- A robot's litter basket tips over backwards about a shaft behind its rim. Litter slides out over the rear rim and must not drop into the gap between rim and shaft. Two of these pieces, side by side, bridge most of it.
- Datum: rear face of the rim's cloth cover, at mid-height of the 25 square rim tube; x backwards, z up, mm.
- Fixing points: two M4 threads in the tube, 80 apart, at z 0.
- Shaft: 20 diameter, parallel to the rim, centre at x 80, z 41.5. It turns with the basket.
- The middles of the two pieces are 200 apart; the basket's arms are 138 outboard of each.
- Load: a full 10 kg of litter on one piece, at its free edge.
- Wet litter, grit, hands when the bag is cleaned.
- Four a year.

The gap from the rim to the shaft's surface is 70 mm. An angle with one leg on the tube and one reaching back 50 mm closes most of it, and its edge stays 21 mm from the shaft.

The upright leg rises to z 33.5. That puts the other leg level with the shaft's underside; a lower one would leave a wider gap.

Ten kilograms at the free edge bends the fold with 100 N x 50 mm = 5 N·m. Across 155 mm of 2 mm sheet that is 48 MPa, well under the 190 or so of 5052-H32.

The blank is laser-cut with two 4.5 mm holes and folded once, with a 2 mm inside radius. Tumbling takes the edges off, since hands reach in here. The upright leg ends 1 mm short of the tube's lower edge.

The model, in CadQuery:

```python
"""Chute lip. The origin is the brief's datum, but x points forwards here, so the free leg reaches back along -x."""

import cadquery as cq

TUBE = 25
LIP = (155, 50, 45)
LIP_PITCH = 80
LIP_T = 2
CLEAR = {2: 2.4, 2.5: 2.9, 3: 3.4, 4: 4.5, 5: 5.5, 6: 6.6, 8: 9, 10: 11}


def make_chute_lip():
    length, reach, high = LIP
    bottom = -TUBE / 2 + 1
    top = bottom + high
    inner, outer = LIP_T, 2 * LIP_T  # bend radii
    return (
        cq.Workplane("XZ")
        .moveTo(0, bottom)
        .lineTo(0, top - outer)
        .tangentArcPoint((-outer, outer))
        .lineTo(-reach, top)
        .lineTo(-reach, top - LIP_T)
        .lineTo(-LIP_T - inner, top - LIP_T)
        .tangentArcPoint((inner, -inner))
        .lineTo(-LIP_T, bottom)
        .close()
        .extrude(length / 2, both=True)
        .copyWorkplane(cq.Workplane("YZ"))
        .pushPoints([(side * LIP_PITCH / 2, 0) for side in (-1, 1)])
        .hole(CLEAR[4], LIP_T)
    )


result = make_chute_lip()
```
